When a robot's turning body reaches 172° either way, this piece must meet a fixed stop. Heights are from the top of the fixed base, distances from the turning axis. The stop is a screw head 18 mm across, 141 mm out, standing 8 mm above the base. The turning body offers a flat vertical face 136 mm out, from 75 to 128 mm up, with two M12 threads 103 mm up and 20 mm either side of centre. At 0° the piece stands opposite the stop. The drive can press it sideways with 2,450 N m, or 17.4 kN at the stop. It should also show the axis's zero position against a dot on the base. It is one of the few parts here that must never let go; 800 are made a year.

A flat plate hung on edge takes the sideways push in its strong direction, so it can be laser-cut with no bend. I use 15 mm S355.

The tip clears the base by 1 mm and overlaps the screw head by 7 mm. Its width follows from the angle: 141 × sin 8° less the head's radius of 9 mm leaves 10.6 mm each side of centre. From there the plate widens to 84 mm as the bending grows, and the highest bending stress is about 150 MPa at 17.4 kN. A small notch in the tip is the zero mark.

Alone, the screws would be the weak spot. They sit about 99 mm above the push and only 40 mm apart, so without friction each would take √((17.4 × 99 / 40)² + 8.7²) ≈ 44 kN in shear, over 500 MPa on an M12 thread. Dowels take that load instead. The screws are class 12.9 as a reserve, and a run into the stop at speed must be tested.

Friction won't keep the plate in place: each screw clamps with about 70 kN, which holds some 10 kN sideways. With screws alone, a hard push would turn the plate in its 13.5 mm holes, by 0.75 mm at each screw and 0.75 × 99 / 20 ≈ 3.7 mm at the tip, and the stop and the zero mark would then be 1.5° out. So two hardened 10 × 32 mm dowels hold it in place, 30 mm either side of centre and 88 mm up. They are pressed 17 mm into the turning body, whose designer I ask for two reamed 10 mm holes there, 18 mm deep. The plate's own holes are drilled and reamed to 10.02 mm after laser cutting, so that it slides onto the dowels; this play moves the tip by less than 0.1 mm. Each dowel can take the push without the screws' help: √((17.4 × 84 / 60)² + 8.7²) ≈ 26 kN, or 330 MPa. It then presses on the plate's hole with 26,000 / (10 × 15) ≈ 173 MPa, about half the yield strength of S355.

The part in build123d (millimetres):

```python
"""J1 stop dog. J1 is the turning axis, at x = y = 0; z counts from the base's underside, 232 mm below its top."""

import math
from functools import cache
from build123d import *

SIDES = {"+x": (1, 0, 0), "-x": (-1, 0, 0), "+y": (0, 1, 0), "-y": (0, -1, 0), "+z": (0, 0, 1), "-z": (0, 0, -1)}


def point(axis, level, u, v):
    """The point at that level along an axis; u and v are the two other coordinates, in the order x, y, z."""
    return Vector({"x": (level, u, v), "y": (u, level, v), "z": (u, v, level)}[axis[-1]])


def polar(radius, angle, centre=(0, 0)):
    return centre[0] + radius * math.cos(math.radians(angle)), centre[1] + radius * math.sin(math.radians(angle))


def bearing_of(a, b):
    """The angle at which b lies, seen from a."""
    return math.degrees(math.atan2(b[1] - a[1], b[0] - a[0]))


def place(side, level, spot=(0, 0), angle=0):
    """A place on a face that looks to that side: its z stands out of the face, and its x lies at the angle."""
    return Plane(point(side, level, *spot), x_dir=point(side, 0, *polar(1, angle)), z_dir=SIDES[side]).location


def on(side, level, spots):
    return [place(side, level, spot) for spot in spots]


TRAVEL = {"J1": (-170, 170), "J2": (-100, 160), "J3": (-210, 76), "J4": (-200, 200), "J5": (-140, 140), "J6": (-270, 270)}
OVERRUN = 2  # J1, J2 and J3 meet their stops this far beyond each end of the travel
STOPS = {joint: (TRAVEL[joint][0] - OVERRUN, TRAVEL[joint][1] + OVERRUN) for joint in ("J1", "J2", "J3")}
CLEARANCE = {3: 3.4, 4: 4.5, 5: 5.5, 6: 6.6, 8: 9, 10: 11, 12: 13.5, 16: 18}
COUNTERBORE = {3: 6.5, 4: 8.2, 5: 9.5, 6: 11.5, 8: 15, 10: 17.5, 12: 19.5, 16: 26}
HEAD = {3: (5.5, 2.5), 4: (7, 3), 5: (8.5, 4), 6: (10, 5), 8: (13, 6), 10: (16, 8), 12: (18, 10), 16: (24, 14)}  # ISO 4762: head, key
BASE_H = 232
J1_STOP_R = 141
TABLE_TOP = 360
DOG_FACE, DOG_T, DOG_W = -136, 15, 84
DOG_TIP = 2 * J1_STOP_R * math.sin(math.radians(STOPS["J1"][1])) - HEAD[12][0]
DOG_SCREWS = on("-x", DOG_FACE - DOG_T, [(y, 335) for y in (-20, 20)])
DOG_DOWELS = on("-x", DOG_FACE - DOG_T, [(y, 320) for y in (-30, 30)])
DOG_DOWEL_SLIP_D = 10.02  # reamed; slides onto 10 mm dowels that are pressed into the turret


def outline(axis, level, runs):
    """A face from (start, middle, end) arcs, or single corners, joined by straight lines."""
    runs = [[point(axis, level, *p) for p in run] for run in runs]
    edges = []
    for run, after in zip(runs, runs[1:] + runs[:1]):
        if len(run) == 3:
            edges.append(Edge.make_three_point_arc(*run))
        edges.append(Edge.make_line(run[-1], after[0]))
    return Face(Wire(edges))


def section(axis, level, corners, inset=0):
    """A face across an axis through corners (u, v, radius), counter-clockwise, drawn in by inset."""
    runs = []
    for before, corner, after in zip(corners[-1:] + corners[:-1], corners, corners[1:] + corners[:1]):
        way_in = bearing_of(before, corner)
        turn = (bearing_of(corner, after) - way_in + 180) % 360 - 180
        half, hand = math.radians(turn / 2), math.copysign(1, turn)
        tip = polar(inset / math.cos(half), way_in + turn / 2 + 90, corner)
        if len(corner) == 2 or not corner[2]:
            runs.append([tip])
            continue
        r = max(corner[2] - hand * inset, corner[2] / 2)
        centre = polar(r / math.cos(half), way_in + turn / 2 + 90 * hand, tip)
        runs.append([polar(r, way_in - 90 * hand + turn * k, centre) for k in (0, 0.5, 1)])
    return outline(axis, level, runs)


def prism(axis, start, end, corners, mode=Mode.ADD):
    extrude(section(axis, start, corners), end - start, dir=SIDES["+" + axis], mode=mode)


def bore(places, d, depth, start=0, mode=Mode.SUBTRACT):
    """A flat-bottomed round cut at each place, from start to depth below it."""
    with Locations(*[at * Pos(0, 0, -start) for at in places]):
        Cylinder(d / 2, depth - start, align=(Align.CENTER, Align.CENTER, Align.MAX), mode=mode)


def screw_holes(places, size, grip, sunk=0):
    """Clearance holes under the screws' heads, with a counterbore that reaches sunk above them."""
    bore(places, CLEARANCE[size], grip)
    if sunk:
        bore(places, COUNTERBORE[size], 0, -sunk)


@cache
def make_j1_stop_dog():
    """Hangs behind the turret and meets the stop screw either way round; the notch in its tip is the J1 zero mark"""
    tip = BASE_H + 1
    side = [(2, tip), (DOG_TIP / 2, tip), (DOG_TIP / 2, tip + 12, 10), (DOG_W / 2, 316, 10), (DOG_W / 2, TABLE_TOP - 3, 6)]
    with BuildPart() as part:
        prism("x", DOG_FACE - DOG_T, DOG_FACE, [(0, tip + 2), *side, *[(-y, *rest) for y, *rest in side[::-1]]])
        screw_holes(DOG_SCREWS, 12, DOG_T)
        bore(DOG_DOWELS, DOG_DOWEL_SLIP_D, DOG_T)  # the dowels take the push
    return part.part


result = make_j1_stop_dog()
```
